Measured along its length from its crossing pivot, 244 mm above the floor, this rear leg of an outdoor folding chair leans 37° forward and carries the seat's front hinge 150 mm up. The crossing has an 8 mm sleeve and, on the inner face, a bolt head 14.5 x 2. The hinge stud is 10 mm thick and 20 long, from an inner washer to an 18 x 2.3 head. An upright passes outside: 25.4 mm separates it from that inner washer, and a 2 mm washer lies between leg and upright at the crossing. The seat rail's underside is 17 above the hinge. A 28 x 15 stretcher, centred 213 below the crossing and 3 rearward, reaches 19 past the inner face; a 6 mm peg, 28 long, pins it from the leg's front edge, 8 past that face. Folding ends when the front edge meets a crossbar 155 below the crossing. Loads reach 1,550 N at the hinge and 860 N at the foot. 5,000 left-hand legs a year.

The foot load acts 184 mm behind the crossing and gives 158 Nm there, so the leg is deepest at that point: 40 mm of teak, 23 thick, at about 26 MPa. Above, it tapers to a round top of 16 mm radius, which turns under the rail with 1 mm to spare. Below, the front edge tapers by 8 mm toward the foot, so that the leg closes farther before it meets the crossbar.

At the hinge a counterbore 3.8 deep sinks the stud's head clear of the upright. It leaves 19.2 mm of wood on a 20 mm stud, so the leg turns freely when wet, at 1,550 / (10 x 19.2) = 8 MPa. A 2.5 mm sink takes the bolt head at the crossing. Outline, pivot holes and the 19 mm deep mortise are routed, with the grain along the leg. The peg hole for the stretcher is drilled in a jig.

CAD program (CadQuery, mm):

```python
"""Short leg left."""

from math import asin, cos, radians, sin, tan
import cadquery as cq

EDGE_R = 2  # eased edges
LEG_T = 23
LEG_W = 40
CROSS_Z = 244  # height of the crossing pivot
SHORT_LEAN = 37
TOE_R = 3
HINGE_AT = 150  # seat hinge on the short leg
LEG_TOP_R = 16  # the short leg tapers to a round top
FOOT_TAPER = 8  # of the short leg's front edge, so that it folds closer
TAPER_R = 300  # blends a taper into the edge
STRETCHER_W, STRETCHER_T, STRETCHER_R = 28, 15, 3
REAR_STRETCHER_AT = (-213, -3)
TENON_L = 19
TENON_PLAY = 0.2  # for the glue
DOWEL_D = 6
PEG_AT = 8  # from the leg's inner face
SHORT_PEG_L = 28
GLUE_ROOM = 1  # under the end of a dowel or peg
DRILL_POINT = 118
M6, M8 = 6, 8
SLEEVE_D = {M6: 8, M8: 10}
NUT_HEAD = {M6: (17, 2), M8: (18, 2.3)}
SLEEVE_HOLE = {m: d + 0.2 for m, d in SLEEVE_D.items()}
NUT_SINK_D = {m: d + 1 for m, (d, _) in NUT_HEAD.items()}
BOLT_SINK_D, BOLT_SINK = 16, 2.5
SLEEVE_L = 20
HINGE_PLAY = 0.4  # on each side of the leg, so that wet wood doesn't bind
HINGE_SINK = LEG_T + 2 * HINGE_PLAY - SLEEVE_L

FOOT_Y = LEG_W / 2 - FOOT_TAPER
FOOT_SLOPE = FOOT_TAPER / (CROSS_Z / cos(radians(SHORT_LEAN)) - FOOT_Y * tan(radians(SHORT_LEAN)))
SHORT_PEG = (REAR_STRETCHER_AT[0], LEG_W / 2 + REAR_STRETCHER_AT[0] * FOOT_SLOPE, PEG_AT)


def eased_board(outline, thickness):
    """A board lying on z = 0, with the edges of both faces eased."""
    return (
        cq.Workplane("XY")
        .placeSketch(outline)
        .extrude(thickness)
        .faces("|Z")
        .edges()
        .fillet(EDGE_R)
    )


def drilled_hole(depth):
    """What the dowel drill takes out below the leg's front edge."""
    r = DOWEL_D / 2
    return (
        cq.Workplane("XY", origin=SHORT_PEG)
        .polyline([(0, r), (0, -depth - r / tan(radians(DRILL_POINT / 2))), (r, -depth), (r, r)])
        .close()
        .revolve(360, (0, 0, 0), (0, 1, 0))
    )


def mortise():
    return (
        cq.Workplane("XY", origin=(*REAR_STRETCHER_AT, 0))
        .rect(STRETCHER_W + TENON_PLAY, STRETCHER_T + TENON_PLAY)
        .extrude(TENON_L)
        .edges("|Z")
        .fillet(STRETCHER_R)
    )


def foot_corners(lean, front=LEG_W / 2):
    """Where the front and rear edges of a leaning leg meet the floor."""
    return [(-CROSS_Z / cos(radians(lean)) - y * tan(radians(lean)), y) for y in (front, -LEG_W / 2)]


def short_leg_outline():
    taper = asin((LEG_W / 2 - LEG_TOP_R) / HINGE_AT)
    top_x, top_y = HINGE_AT + LEG_TOP_R * sin(taper), LEG_TOP_R * cos(taper)
    outline = (
        cq.Workplane("XY")
        .polyline(
            [
                (top_x, top_y),
                (0, LEG_W / 2),
                *foot_corners(-SHORT_LEAN, FOOT_Y),
                (0, -LEG_W / 2),
                (top_x, -top_y),
            ]
        )
        .threePointArc((HINGE_AT + LEG_TOP_R, 0), (top_x, top_y))
        .close()
        .val()
    )
    return (
        cq.Sketch()
        .face(outline)
        .vertices()
        .filter(lambda v: v.X < -CROSS_Z)
        .fillet(TOE_R)
        .reset()
        .vertices()
        .filter(lambda v: abs(v.X) < 1)
        .fillet(TAPER_R)
        .reset()
    )


# The leg is drawn lying flat, for the right side: x up its length from the crossing pivot, y to the front, the inner face on z = 0. The last line mirrors it to the left.
leg = eased_board(short_leg_outline(), LEG_T).cut(mortise())
leg = (
    leg.faces("<Z")
    .workplane(origin=(0, 0, 0))
    .cboreHole(SLEEVE_HOLE[M6], BOLT_SINK_D, BOLT_SINK)
)
leg = (
    leg.faces(">Z")
    .workplane(origin=(HINGE_AT, 0, LEG_T))
    .cboreHole(SLEEVE_HOLE[M8], NUT_SINK_D[M8], HINGE_SINK)
)
leg = leg.cut(drilled_hole(SHORT_PEG_L + GLUE_ROOM))

result = leg.mirror("XY")
```
